A plastic shoe presses on a long roller chain between two axles and has to follow the chain as it stretches. I need the part that holds it to the truck beam.

Heights are from the axles. The beam's flat outer side starts 141 mm up and continues well above. A chain guard's back sheet, 1.2 mm thick, stands parallel to it, 9.5 mm out, and has a slot of its own. The shoe's M8 bolt passes through both from behind into a 20 mm standoff; the shoe is 9.5 mm thick. With a new chain the bolt sits 54 mm below the axles. It must be able to rise to 10 mm above them.

When travel reverses, the worn chain pushes the shoe vertically with up to 1.3 kN. Expect spray. Make 50 a year.

The gap behind the guard fixes the thickness at 9.53 mm, and a flat plate fills it. It is laser-cut from S235, 232 × 30 mm, and hangs from the beam by a weld. Its top is 160 mm above the axles, so it laps 19 mm onto the beam's flat side. Bare S235 would rust in the spray, so the plate is painted together with the beam after welding.

A vertical slot, 10 mm wide, lets the bolt move from 56 mm below the axles to 10 mm above. That covers the new chain with 2 mm to spare, and all the adjustment upward.

The chain pushes along the plate, but 31 mm in front of its middle. That bends it with 1.3 × 31 = 40 N·m. Beside the slot 20 mm of width is left, or 303 mm³, so the stress is 132 MPa. The bolt holds its height by friction alone and must be tightened properly.

CAD program (FreeCAD, mm):

```python
"""Link shoe bracket. x points up from the height of the axles, z outward from the beam's side."""

import FreeCAD as App
import Part
from FreeCAD import Vector

THICK = 9.53
CLEAR = {4: 4.5, 6: 7, 8: 9, 10: 11, 12: 13.5}
LINK_SHOE_SLOT = (-56, 10)
LINK_SHOE_BRACKET = (-72, 160)


def slot(d, us):
    r = d / 2
    u0, u1 = us
    wire = Part.Wire([
        Part.LineSegment(Vector(u0, -r, 0), Vector(u1, -r, 0)).toShape(),
        Part.Arc(Vector(u1, -r, 0), Vector(u1 + r, 0, 0), Vector(u1, r, 0)).toShape(),
        Part.LineSegment(Vector(u1, r, 0), Vector(u0, r, 0)).toShape(),
        Part.Arc(Vector(u0, r, 0), Vector(u0 - r, 0, 0), Vector(u0, -r, 0)).toShape(),
    ])
    return Part.Face(wire).extrude(Vector(0, 0, THICK))


def strip(us, vs, r):
    box = Part.makeBox(us[1] - us[0], vs[1] - vs[0], THICK, Vector(us[0], vs[0], 0))
    corners = [e for e in box.Edges if e.BoundBox.ZLength > THICK / 2]
    return box.makeFillet(r, corners)


def make_link_shoe_bracket():
    bracket = strip(LINK_SHOE_BRACKET, (-15, 15), 6)
    return bracket.cut(slot(CLEAR[8] + 1, LINK_SHOE_SLOT))


result = make_link_shoe_bracket()
Part.show(result)
```
